- Job: one side of a drum trolley's handle end: lower run, post and top run.
- Datum: y from the handle post's axis, z from the floor.
- Lower run at z = 117.5. It meets a tube of 25 mm outside and 21 mm bore at y = 370, with a 1 mm gap. A 20.6 mm spigot lines up the two.
- Top run at z = 568, ending against a vertical 25 mm post at y = 860.
- Drum seats press down on the top run: 640 N at y = 180, 586 N at y = 675.
- Tipping the drum bends this part with up to 160 N m (an estimate).
- Cross ties meet the post at z = 222 and 371.
- A castor plate touches the underside at y = 55 to 62 and the post's outer side at z = 173 to 180. Its 13 mm nut, on y = 7, reaches z = 114.
- The joined frame is closed and later heated to 200 °C.
- 6,000 a year.

The path has two corners in one plane, so this is a single S355 tube, 25 x 2, from a CNC bender. It continues the neighbouring tube and takes the spigot in its 21 mm bore.

Carrying gives 632 N × 180 mm = 114 N m; the 160 N m of tipping governs, at 208 MPa against 355.

The bend radius is 55 mm, 2.2 diameters. A larger one would take away the straight tube where the castor plate touches. The curve also clears the castor nut by more than 4 mm.

The top end is notched to the post's 12.5 mm radius. Its ears stop 7 mm short of the post's axis, which cuts off the feather edges that a full notch would leave; weld fills the rest.

A 3 mm hole goes across the lower run at y = 105 and lets hot air out. It lies at mid-height, where vertical bending gives no stress.

CAD program (FreeCAD, mm):

```python
"""Side rail. Bottom rail, handle-end upright and top rail."""

import math

import FreeCAD as App
import Part
from FreeCAD import Vector

TUBE_D = 25
TUBE_WALL = 2  # one stock for the whole frame, sized for tipping 250 kg
BEND_R = 55
LENGTH = 860
TOP_Z = 568
COPE_SHORT = 7  # the top rail's notched end stops so far short of the upright's axis
SEAM_Y = 370  # this tube and its neighbour meet where the bottom rail's bending passes through zero, and the weld is dressed flush
SEAM_GAP = 1
VENT_D, VENT_Y = 3, 105  # vents the welded loop
BRACKET_T = 5
CASTOR_H = 100
RAIL_Z = CASTOR_H + BRACKET_T + TUBE_D / 2

start = Vector(0, SEAM_Y - SEAM_GAP / 2, RAIL_Z)
low_1 = Vector(0, BEND_R, RAIL_Z)
low_2 = Vector(0, 0, RAIL_Z + BEND_R)
high_1 = Vector(0, 0, TOP_Z - BEND_R)
high_2 = Vector(0, BEND_R, TOP_Z)
end = Vector(0, LENGTH - COPE_SHORT, TOP_Z)

bend_mid = BEND_R * (1 - math.sqrt(0.5))
low_mid = Vector(0, bend_mid, RAIL_Z + bend_mid)
high_mid = Vector(0, bend_mid, TOP_Z - bend_mid)

rail_path = Part.Wire([
    Part.LineSegment(start, low_1).toShape(),
    Part.Arc(low_1, low_mid, low_2).toShape(),
    Part.LineSegment(low_2, high_1).toShape(),
    Part.Arc(high_1, high_mid, high_2).toShape(),
    Part.LineSegment(high_2, end).toShape(),
])

cope = Part.makeCylinder(TUBE_D / 2, 2 * TUBE_D, Vector(0, LENGTH, TOP_Z - TUBE_D))
vent = Part.makeCylinder(
    VENT_D / 2, 2 * TUBE_D, Vector(-TUBE_D, VENT_Y, RAIL_Z), Vector(1, 0, 0)
)


def sweep_round(radius):
    profile = Part.Wire([Part.Circle(start, Vector(0, -1, 0), radius).toShape()])
    return rail_path.makePipeShell([profile], True, False)


rail = (
    sweep_round(TUBE_D / 2)
    .cut(sweep_round(TUBE_D / 2 - TUBE_WALL))
    .cut(cope)
    .cut(vent)
)

result = rail
Part.show(result)
```
